A welded cage carries a sensor module inside a vehicle's frame and can be lifted out as one. Low on each side, one member joins the two corner posts and passes the cage's weight to the frame. The posts are 76.2 mm square tubes, with middles at 0 and 1,470 mm. The weight leaves through two flat lugs on the outer side face, at 200 and 1,140 mm, each bolted down 44 mm outside that face. With the module pushed to one side and bumps tripling the weight, each post brings about 5 kN. Gussets to the posts stand on the upper face at both ends. The cage works outdoors, and four of these members are needed a year.

The front lug is the worse one, 330 mm from its post: 5 kN × 0.33 m gives 1.65 kNm of bending. The lugs' bolts also sit 44 mm outside the face, which is 82 mm from the member's middle. The front lug carries 5.7 kN and the rear one 4.3 kN, so they twist the member with 0.47 and 0.35 kNm. A closed section takes both; an open channel would twist.

I use square tube, 76.2 mm with a 4.76 mm wall. Its section modulus is about 29 cm³, so the bending stress is 57 MPa, modest for S235. The flat faces suit lugs and gussets, and the size matches the posts, so all faces are flush.

The ends are sawn square at 1,393.8 mm, the clear distance between the posts. They butt on the posts' faces and are welded all round. With no holes in it, the tube stays closed against water once it is welded.

The model, in build123d:

```python
"""Cage side sill. It runs along z from the first post's face, so z = 0 lies at 38.1 mm in the brief."""

import math
from build123d import *

CAGE_TUBE = (76.2, 76.2, 4.76)
CAGE_X = (-680, 790)
CAGE_SIZE, CAGE_L = CAGE_TUBE[0], CAGE_X[1] - CAGE_X[0]
CUT = Mode.SUBTRACT


def sin(degrees):
    return math.sin(math.radians(degrees))


def cos(degrees):
    return math.cos(math.radians(degrees))


def section_of(section, plane=Plane.XY):
    """The cross section of a round tube (diameter, wall) or a box tube (width, height, wall)."""
    with BuildSketch(plane) as ring:
        if len(section) == 2:
            Circle(section[0] / 2)
            if section[1]:
                Circle(section[0] / 2 - section[1], mode=CUT)
        else:
            width, height, wall = section
            RectangleRounded(width, height, 1.5 * wall)
            RectangleRounded(width - 2 * wall, height - 2 * wall, 0.5 * wall, mode=CUT)
    return ring.sketch


section = CAGE_TUBE
length = CAGE_L - CAGE_SIZE
start = 0
end = 0

with BuildPart() as piece:
    extrude(section_of(section, Plane.XY.offset(-section[0])), amount=length + 2 * section[0])
    split(bisect_by=Plane((0, 0, 0), z_dir=(-sin(start), 0, cos(start))), keep=Keep.TOP)
    split(bisect_by=Plane((0, 0, length), z_dir=(-sin(end), 0, cos(end))), keep=Keep.BOTTOM)

result = piece.part
```
